Design one half of a robot gripper's housing, 1,000 a year, which keeps splashes off the motor and carries two fingers. Datum: z from the mounting face, x across, y outward from the joint with the other half. It spans z 16.5 to 131.5.

The base brings M3 screws at x ±27, y 15; the palm plate M2.5 at ±11, 5.5. Under that plate, an 8 mm way at x 0, y 0 lets a key reach the drive screw's tip at z 120. The other half brings M3 screws at x, z ±32.5, 45.5 and ±16, 121.5, and 3 mm dowels at ±27.5, 46.5. The motor housing has a 46 mm square flange to z 25 (M2.5 at ±19, 19), a 45.6 mm body to z 43 and a 38 mm neck to z 48. Beside it are wires, and its lugs to x ±27.5, y 9.5. Above, a carriage and a bridge's lug reach y 17.8, and the bridge itself y 11.2.

Finger pins of 6 mm cross at ±16, 106, with 650 N each; 5 mm dowels end at y 10 at ±36.7, 98.5. Arms 10 mm and struts 12 mm thick swing out sideways. Links pass outside from y 14.9, their bush flanges from 14.4.

The links leave little room beside the finger pins, so the outer face there is at y 14.3, 0.1 mm clear of their bush flanges. Left whole, the 1.5 mm blend at the shield's foot would reach to 4.8 mm from the pin's axis, under the 11 mm flange, and touch its rim. So each pin hole has a 12 mm spotface at y 14.3, which leaves 0.5 mm round the flange and stays 0.26 mm off the shield's wall. The bridge's room is 11.25 deep, which leaves a 3.05 mm wall for each pin, 2.45 mm of it between the hole's chamfers: 650 / (6 × 2.45) = 44 MPa, easy for 6061.

Over the motor the housing must bulge. A shield at y 25.3 leaves 2.2 mm outside the 46.2 mm bore, and the same shield covers the carriage. Below z 35 it flares to take the base screws.

I mill it from plate, since 1,000 a year hardly pays for a die and the seats need cutting anyway. Most pocket corners have 3.5 mm radii for a stout cutter. Half of each side slot is cut here, 5.2 mm deep for the arms and 6.7 mm for the struts.

The dowel holes are reamed 0.02 mm over size, so this half slips onto dowels held in the other. Its joint face stays flat for a sealing cord, and its screw holes are tapped blind, which leaves the front unbroken but for the two finger pins.

The part in build123d (millimetres):

```python
"""Front shell."""

import collections
import functools
import math
from build123d import *

GAP = 35.5
LEAD_IN = 0.3  # chamfer of bores, pins and handled edges
PIN_SEAT = 0.02  # by which a clipped pin's seat is reamed under size, so that the pin turns only in its bushes
PRESS = 0.03  # by which a dowel's seat is reamed under size, and a bush is sold over size
SLIP = 0.02  # by which a hole that slips over a dowel or pin is reamed over size
PITCH = {2: 0.4, 2.5: 0.45, 3: 0.5, 4: 0.7, 6: 1}
POCKET_R = 3.5
Bush = collections.namedtuple("Bush", "bore outside length flange_d flange_t play")
LINK_BUSH = Bush(6, 7, 4.5, 11, 0.5, 0.01)  # at A and B, bore F10
CARRIER_BUSH = Bush(5, 7, 5, 11, 1, 0.02)  # at C and D, bore E10
DOWEL_D, DOWEL_L, DOWEL_DEPTH = 3, 6, 3.1
BODY_X, FRAME_Y, SHIELD_X, SHIELD_Y, FLARE_X, WAIST_X = 46.5, 14.3, 24.5, 25.3, 31.5, 29.5  # half sizes
SEAM_Z, BODY_TOP = 16.5, 131.5
BEVEL_W, BEVEL_H, BLEND_R = 3, 2.5, 1.5
FRAME_CORNERS = [(BODY_X, 39.5, 10), (WAIST_X, 59, 10), (WAIST_X, 83.5, 10), (44, 98, 5.5), (20, BODY_TOP, 10)]  # x, z, radius
SHIELD_CORNERS = [(SHIELD_X, 91.8, 10), (4.5, 106.8, 10)]
FLARE_CORNERS = [(FLARE_X, 26.5, 10), (SHIELD_X, 35, 10)]
FLARE_Y = SHIELD_Y - (FLARE_X - SHIELD_X + BEVEL_W) * BEVEL_H / BEVEL_W  # where the bevel meets the flare's wall
ARM_SLOT_Y, STRUT_SLOT_Y = 5.2, 6.7
LAMP_Z = 66
BULKHEAD_Z = (43.5, 48)  # wall between the sealed room and the linkage
ROOM_Y, SHIELD_ROOM_Y, WALL = 11.8, 22.8, 3
WING_ROOM = [(BODY_X - WALL, 0, 0), (BODY_X - WALL, 41, 7)]
MAIN_ROOM = [(WAIST_X - WALL, BULKHEAD_Z[1], POCKET_R), (WAIST_X - WALL, 95, POCKET_R)]
BRIDGE_ROOM = [(22, 85, 0), (22, 111, POCKET_R), (8, 121, POCKET_R)]
ARM_SLOT = [(24, BULKHEAD_Z[1], 0), (50, 63, 0), (50, 112, 0), (28, 112, 0), (30, 100, 1), (20, 100, 0)]
STRUT_SLOT = [(50, 100, 0), (50, 130, 0), (25, 130, 0), (29, 106, POCKET_R)]
SHELL_SCREWS = [(s * x, z) for x, z in ((32.5, 45.5), (16, 121.5)) for s in (-1, 1)]  # from the rear
SHELL_THREAD = 7
SHELL_DOWELS = [(-27.5, 46.5), (27.5, 46.5)]
BASE_SCREW_X = 27
BASE_SCREW_Y = 15
BASE_THREAD = 7
RELEASE_WAY_D = 8  # under the palm, for a key that turns the screw by hand
PALM_SCREW_X = 11
PALM_SCREW_Y = 5.5
PALM_THREAD = 5.8
PIVOT_A = Vector(16, 106)
INNER_L, SHORT_L, LONG_L = 55, 37, 61  # A to C, A to B, B to D
CARRIER_D, CARRIER_E, CARRIER_ANGLE = 12, 22, -20  # from C
BIG_PIN = LINK_BUSH.bore
PIN_FACE_D = 12  # spotface round a finger pin, for the flange of the link's bush
PIN, EYE_R = CARRIER_BUSH.bore, 5.5  # at the other pivots
ARM_W = 9.5
ARM_LEGS = [(7.5, 0), (20.5, 30), (19, 76)]  # length and direction from N, when open
PIVOT_N_X = 16
TONGUE_X = -0.5
TIP_T = 5.5
PAD_T = 1.5
HOUSING_SEAT = 25
HOUSING_D = 45.6
HOUSING_NECK_D = 38
HOUSING_SQUARE = 46
HOUSING_PLAY = 0.3
MOTOR_SCREW_XY = 19
MOTOR_THREAD = 7
SCREW_Z = (20.3, 120)
CROSSHEAD_Y = 10
PIVOT_DOWEL_L = 2 * CROSSHEAD_Y
BRIDGE_Y = 11.2
BRIDGE_ROOM_Y = BRIDGE_Y + 0.05
UP = (Align.CENTER, Align.CENTER, Align.MIN)
DOWN = (Align.CENTER, Align.CENTER, Align.MAX)


def polar(length, angle):
    return Vector(length, 0).rotate(Axis.Z, angle)


def heading(start, end):
    return math.degrees(math.atan2(end.Y - start.Y, end.X - start.X))


def opening(side, other, opposite):
    """A triangle's angle between two of its sides."""
    return math.degrees(math.acos((side**2 + other**2 - opposite**2) / (2 * side * other)))


def arm_line():
    """The drive arm's centre line from N, and its pivot B, whose boss is flush with the outer edge."""
    points = [Vector(0, 0)]
    for length, angle in ARM_LEGS:
        points.append(points[-1] + polar(length, angle))
    return points, points[-1] + polar(EYE_R - ARM_W / 2, ARM_LEGS[-1][1] + 90)


def pivots(gap, wrap=0):
    """One finger's pivots, as x and z: the inner link stands as for that gap between parallel pads, and the strut is drawn out by wrap."""
    out = gap / 2 + PAD_T + TIP_T - TONGUE_X - PIVOT_A.X
    c, f = PIVOT_A + Vector(out, math.sqrt(INNER_L**2 - out**2)), PIVOT_A + polar(CARRIER_E, CARRIER_ANGLE)
    carrier = heading(c, f) + opening(CARRIER_E, (f - c).length, INNER_L + wrap) if wrap else CARRIER_ANGLE
    d = c + polar(CARRIER_D, carrier)
    b = PIVOT_A + polar(SHORT_L, heading(PIVOT_A, d) - opening(SHORT_L, (d - PIVOT_A).length, LONG_L))
    n = Vector(PIVOT_N_X, b.Y - math.sqrt(ARM_B.length**2 - (b.X - PIVOT_N_X) ** 2))
    return {"A": PIVOT_A, "B": b, "C": c, "D": d, "E": c + polar(CARRIER_E, carrier), "F": f, "N": n}


ARM_POINTS, ARM_B = arm_line()
P = pivots(GAP)


def rounded(corners):
    """A polygon through corners (x, y, radius)."""
    turn = sum(a[0] * b[1] - b[0] * a[1] for a, b in zip(corners, [*corners[1:], corners[0]]))
    with BuildSketch() as polygon:
        Polygon(*[c[:2] for c in (corners if turn > 0 else corners[::-1])], align=None)
        for x, y, radius in corners:
            if radius:
                fillet(polygon.vertices().sort_by_distance((x, y, 0))[0], radius)
    return polygon.sketch


def both_sides(corners):
    return [*corners, *[(-x, y, r) for x, y, r in corners[::-1]]]


def both_ends(corners):
    return [*[(x, -y, r) for x, y, r in corners[::-1]], *corners]


def at_y(y):
    """The plane for sketches in x and z; its normal points to -y."""
    return Plane.XZ.offset(-y)


def mouth(point, normal):
    """The place of a hole or screw in a face with that outward normal."""
    return Location(Plane(point, z_dir=normal))


def hole(d, depth, lead=LEAD_IN):
    """A hole with a chamfered mouth at each of the current locations."""
    Cylinder(d / 2, depth, align=DOWN, mode=Mode.SUBTRACT)
    if lead:
        Cone(d / 2, d / 2 + lead, lead, align=DOWN, mode=Mode.SUBTRACT)


def core_depth(d, depth):
    return depth + 2 * PITCH[d]


def tapped(d, depth):
    hole(d, depth, 0.1)
    hole(d - PITCH[d], core_depth(d, depth), 0)


def reamed(d, depth, tight=0.0):
    """A blind reamed hole; its drilled core runs 0.6 deeper."""
    hole(d - tight, depth)
    hole(d - 0.2, depth + 0.6, 0)


def frame_outline():
    return rounded(both_sides([(BODY_X, 0, 0), *FRAME_CORNERS]))


def shield_outline():
    return rounded(both_sides([(SHIELD_X, 0, 0), *SHIELD_CORNERS]))


def flare_outline():
    return rounded(both_sides([(FLARE_X, 0, 0), *FLARE_CORNERS, *SHIELD_CORNERS]))


def bevelled(outline, height):
    with BuildPart() as slab:
        extrude(Plane.XZ * outline, amount=height, dir=(0, 1, 0))
        top = slab.faces().sort_by(Axis.Y)[-1]
        chamfer(top.edges().sort_by(Axis.Z)[1:], BEVEL_W, BEVEL_H, reference=top)
    return slab.part


def shield_room():
    with BuildSketch() as room:
        add(shield_outline())
        offset(amount=-WALL)
        Rectangle(2 * BODY_X, 2 * BULKHEAD_Z[1], mode=Mode.SUBTRACT)
        fillet(room.vertices().group_by(Axis.Y)[0], POCKET_R)
    return room.sketch


def flange_recess():
    half = HOUSING_SQUARE / 2 + HOUSING_PLAY
    return rounded(both_sides(both_ends([(half, half, POCKET_R)])))


@functools.cache
def shell_blank():
    """What the two shells share. The seam lies on y = 0, the shield toward +y."""
    with BuildPart() as shell:
        extrude(Plane.XZ * flare_outline(), amount=SHIELD_Y, dir=(0, 1, 0))
        roof = rounded(both_sides([(FLARE_X, 0, 0), (FLARE_X, FLARE_Y, 0), (SHIELD_X - BEVEL_W, SHIELD_Y, 0)]))
        extrude(roof, amount=LAMP_Z, mode=Mode.INTERSECT)
        add(bevelled(shield_outline(), SHIELD_Y))
        add(bevelled(frame_outline(), FRAME_Y))
        root = at_y(FRAME_Y) * flare_outline().wire()
        flat = shell.edges().filter_by_position(Axis.Y, FRAME_Y - 0.01, FRAME_Y + 0.01)
        fillet([e for e in flat if (e @ 0.5).Z > 1 and root.distance_to(e @ 0.5) < 0.01], BLEND_R)
        split(bisect_by=Plane.XY.offset(SEAM_Z))

        # rooms for the wiring, the crosshead and the bridge; slots for the arms and struts
        for corners, depth in ((WING_ROOM, ROOM_Y), (MAIN_ROOM, ROOM_Y), (BRIDGE_ROOM, BRIDGE_ROOM_Y), (ARM_SLOT, ARM_SLOT_Y)):
            extrude(Plane.XZ * rounded(both_sides(corners)), amount=depth, dir=(0, 1, 0), mode=Mode.SUBTRACT)
        for side in (-1, 1):
            extrude(Plane.XZ * rounded([(side * x, z, r) for x, z, r in STRUT_SLOT]), amount=STRUT_SLOT_Y, dir=(0, 1, 0), mode=Mode.SUBTRACT)
        extrude(Plane.XZ * shield_room(), amount=SHIELD_ROOM_Y, dir=(0, 1, 0), mode=Mode.SUBTRACT)

        # seat of the motor housing
        Cylinder(HOUSING_NECK_D / 2, BULKHEAD_Z[1] + 1, align=UP, mode=Mode.SUBTRACT)
        Cylinder(HOUSING_D / 2 + HOUSING_PLAY, BULKHEAD_Z[0], align=UP, mode=Mode.SUBTRACT)
        extrude(flange_recess(), amount=HOUSING_SEAT, mode=Mode.SUBTRACT)

        for side in (-1, 1):
            with Locations(mouth((side * PIVOT_A.X, FRAME_Y, PIVOT_A.Y), (0, 1, 0))):
                Cylinder(PIN_FACE_D / 2, BLEND_R, align=UP, mode=Mode.SUBTRACT)  # takes the blend from under the flange
            with Locations(*[mouth((side * PIVOT_A.X, y, PIVOT_A.Y), (0, way, 0)) for y, way in ((BRIDGE_ROOM_Y, -1), (FRAME_Y, 1))]):
                hole(BIG_PIN - PIN_SEAT, FRAME_Y - BRIDGE_ROOM_Y)
            with Locations(mouth((side * MOTOR_SCREW_XY, MOTOR_SCREW_XY, HOUSING_SEAT), (0, 0, -1))):
                tapped(2.5, MOTOR_THREAD)
            with Locations(mouth((side * BASE_SCREW_X, BASE_SCREW_Y, SEAM_Z), (0, 0, -1))):
                tapped(3, BASE_THREAD)
            with Locations(mouth((side * PALM_SCREW_X, PALM_SCREW_Y, BODY_TOP), (0, 0, 1))):
                tapped(2.5, PALM_THREAD)
        with Locations((0, 0, BODY_TOP)):
            hole(RELEASE_WAY_D, BODY_TOP - SCREW_Z[1], 0)
    return shell.part


def seat_sizes(rear):
    """How tight a shell's dowel seats are, and how deep at F and at the seam. The dowels bottom in the rear shell, and the front one slips on."""
    spare = 0 if rear else DOWEL_DEPTH - DOWEL_L / 2
    return PRESS if rear else -SLIP, PIVOT_DOWEL_L / 2 - ARM_SLOT_Y + spare, DOWEL_L / 2 + spare


def dowel_seats(rear):
    """In a shell: for the struts' pivots, and for the dowels across the seam."""
    tight, pivot_depth, seam_depth = seat_sizes(rear)
    with Locations(*[mouth((side * P["F"].X, ARM_SLOT_Y, P["F"].Y), (0, -1, 0)) for side in (-1, 1)]):
        reamed(PIN, pivot_depth, tight)
    with Locations(*[mouth((x, 0, z), (0, -1, 0)) for x, z in SHELL_DOWELS]):
        reamed(DOWEL_D, seam_depth, tight)


with BuildPart() as shell:
    add(shell_blank())
    dowel_seats(rear=False)
    with Locations(*[mouth((x, 0, z), (0, -1, 0)) for x, z in SHELL_SCREWS]):
        tapped(3, SHELL_THREAD)

result = shell.part
```
